- Drives the outermost of three nested shafts in a robot's forearm.
- z = 0 at the rear edge of the belt track, forward positive.
- Shaft: 35.04 mm outside, rear end at z = 20, with a 4 × 4 × 16 key centred at z = 31.
- Belt: 5MGT, 15 mm wide, running at z = 1 to 16, from a 42-tooth pulley at one to one. It goes on from the rear, and the other pulley guides its rear edge.
- Housing bearing 50 × 80 × 16 at z = 26 to 42 carries this piece.
- The next pulley's shaft turns inside it on a 35 × 55 × 10 bearing at z = 5 to 15.
- Peak 8.75 Nm, up to 3,470 rpm. Greased bearings, dry belt.
- 600 needed each year.

Forty-two teeth give 65.7 mm outside diameter, just enough to hide the 55 mm bearing inside the toothed part. That keeps the nest short. It leaves 3.3 mm of steel between tooth root and bearing seat, and 1.75 mm at the circlip groove. This is the thinnest place, but the belt pulls with only 8.75 Nm / 33.4 mm = 262 N. I make it in C45, not aluminium, because both bearing seats and the press fit need a hard-wearing wall.

It is turned, the tooth gaps are milled, and the seats are ground. The single 69 mm rim is at the front, so the belt slides on from behind.

The hub grips the shaft over 28 mm by a press fit, with a keyway as well. Its 50 mm journal has a shoulder behind the housing bearing and a circlip groove in front.

The part in build123d (millimetres):

```python
"""Outer pulley. z runs forward, and the rear edge of the belt track, the brief's z = 0, lies at z = 77 here."""

import math
from build123d import *

FOREARM = 1020
BEARING_FIT = 0.01
SEAT_FIT = 0.02  # seats of outer rings and dowels are this much under size
LEAD_IN = 0.5
KEY = 4
KEY_WAY = 1.8
BEARINGS = {"6004": (20, 42, 12), "6907": (35, 55, 10), "7006": (30, 55, 26), "6010": (50, 80, 16), "6816": (80, 100, 10), "6701": (12, 18, 4), "3202": (15, 35, 15.9)}
CIRCLIPS = {35: (33, 1.5, 1.6, 3.9, 5.6), 50: (47, 2, 2.15, 5.1, 6.9), 265: (261, 2, 2.15, 6, 6)}  # DIN 471, and a light one for 265: groove diameter, thickness, groove width, height of ring and lugs
BORE_CLIPS = {55: (58, 2, 2.15, 5, 6.8), 80: (83.5, 2.5, 2.65, 7, 8.5)}  # DIN 472, likewise
ARM_REAR = 225
WING_REAR = 172
OUTER_TUBE = (35, 27)
BELT_PITCH = 5
BELT_LINE = 0.57
GROOVE_DEPTH, GROOVE_R, GROOVE_FLARE, GROOVE_TIP_R = 2.1, 1.55, 10, 0.5  # for 5MGT belts
MOTOR_TEETH, MOTOR_TRACK, MOTOR_RIM_D, MOTOR_RIM_T = 42, (24, 41), 69, 2
A4_TRACK = tuple(z + ARM_REAR - WING_REAR for z in MOTOR_TRACK)
NEST, REAR_BEARING, WRIST_POINT = 82, 103, ARM_REAR + FOREARM
OUTER_ENDS = (97, WRIST_POINT - 338)
X = Vector(1, 0, 0)
Z = Vector(0, 0, 1)


def polar(r, angle):
    return r * math.cos(math.radians(angle)), r * math.sin(math.radians(angle))


def figure(points, plane=Plane.XY, radius=0):
    """A polygon, with its corners rounded."""
    with BuildSketch() as sketch:
        Polygon(*points, align=None)
        if radius:
            fillet(sketch.vertices(), radius)
    face = sketch.face()
    return plane * (face if face.normal_at().Z > 0 else -face)


def block(x0, x1, y0, y1, z0, z1):
    return Solid.make_box(x1 - x0, y1 - y0, z1 - z0, Plane((x0, y0, z0)))


def steps(z, *lands):
    """A stepped contour (r, z) from z on: each land is (diameter, where it ends)."""
    points = []
    for d, end in lands:
        points += [(d / 2, z), (d / 2, end)]
        z = end
    return points


def contour(outside, inside=None, lead=LEAD_IN):
    """The half section of a turned piece, with a lead-in chamfer on every square outer corner."""
    points = [*outside, *(inside or [(0, outside[0][1]), (0, outside[-1][1])])[::-1]]
    points = [Vector(p) for p, q in zip(points, points[1:] + points[:1]) if math.dist(p, q) > 1e-6]
    section = []
    for before, p, after in zip(points[-1:] + points, points, points[1:] + points[:1]):
        a, b = p - before, after - p
        size = min(lead, a.length / 2.5, b.length / 2.5)
        if p.X and size > 0.25 and a.normalized().cross(b.normalized()).Z > 0.99:
            section += [p - a.normalized() * size, p + b.normalized() * size]
        else:
            section.append(p)
    return [(p.X, p.Y) for p in section]


def spun(section):
    """A half section revolved about z."""
    return Solid.revolve(figure(section, Plane.XZ), 360, Axis.Z)


def ring(bore, d, z0, z1):
    return spun([(bore / 2, z0), (d / 2, z0), (d / 2, z1), (bore / 2, z1)])


def seat_d(size):
    """The bore for a bearing's outer ring. The thin ring of a 6701 would take less interference."""
    return BEARINGS[size][1] - (BEARING_FIT if size == "6701" else SEAT_FIT)


def key_way(d, z0, z1, width=KEY, depth=KEY_WAY):
    """DIN 6885 keyway on the +x side of a bore."""
    return block(0, d / 2 + depth, -width / 2, width / 2, z0, z1)


def clip_groove(d, z):
    return ring(CIRCLIPS[d][0], d + 2, z, z + CIRCLIPS[d][2])


def bore_groove(d, z):
    return ring(d - 2, BORE_CLIPS[d][0], z, z + BORE_CLIPS[d][2])


def pulley_d(teeth):
    return teeth * BELT_PITCH / math.pi - 2 * BELT_LINE


def groove_flank(teeth):
    """One flank of the groove on +x: the centres of the root's and the tip's radius, the ends of the straight, and the run-out of the tip."""
    r, along, normal = pulley_d(teeth) / 2, Vector(polar(1, GROOVE_FLARE)), Vector(polar(1, GROOVE_FLARE + 90))
    root = X * (r - GROOVE_DEPTH + GROOVE_R)
    beside = root + normal * (GROOVE_R + GROOVE_TIP_R)
    tip = beside + along * (math.sqrt((r - GROOVE_TIP_R) ** 2 - beside.dot(normal) ** 2) - beside.dot(along))
    last = tip.normalized().rotate(Axis.Z, -15)
    leave = tip + last * GROOVE_TIP_R
    return root, tip, root + normal * GROOVE_R, tip - normal * GROOVE_TIP_R, leave, leave + Z.cross(last) * 0.25


OUTER_CLIP = REAR_BEARING + BEARINGS["6010"][2]
NEST_CLIP = NEST - BORE_CLIPS[55][2]


def outer_pulley_contours():
    (start, end), (bore, _, width), nest = A4_TRACK, BEARINGS["6010"], BEARINGS["6907"]
    return (steps(start, (pulley_d(MOTOR_TEETH), end), (MOTOR_RIM_D, end + MOTOR_RIM_T), (bore + 7, REAR_BEARING), (bore + BEARING_FIT, REAR_BEARING + width + 6)),
            steps(start, (seat_d("6907"), NEST + nest[2]), (nest[1] - 6, OUTER_ENDS[0]), (OUTER_TUBE[0], REAR_BEARING + width + 6)))


contours = outer_pulley_contours()
teeth = MOTOR_TEETH
track = A4_TRACK
cuts = [key_way(OUTER_TUBE[0], OUTER_ENDS[0] - 1, 130), clip_groove(50, OUTER_CLIP), bore_groove(55, NEST_CLIP)]

root, _, low, high, leave, out = groove_flank(teeth)
with BuildPart() as part:
    add(spun(contour(*contours, 0.3)))
    with BuildSketch(mode=Mode.PRIVATE) as groove:
        with BuildLine():
            ThreePointArc(low, root - X * GROOVE_R, (low.X, -low.Y))
            flank = [Line(low, high), TangentArc(high, leave, tangent=high - low), *Polyline(leave, out, out + X).edges()]
            mirror(flank, Plane.XZ)
            Line(out + X, (out.X + 1, -out.Y))
        make_face()
    with BuildSketch(Plane.XY.offset(track[0])):
        with PolarLocations(0, teeth):
            add(groove.sketch)
    extrude(amount=track[1] - track[0], dir=Z, mode=Mode.SUBTRACT)
    add(cuts, mode=Mode.SUBTRACT)

result = part.part
```
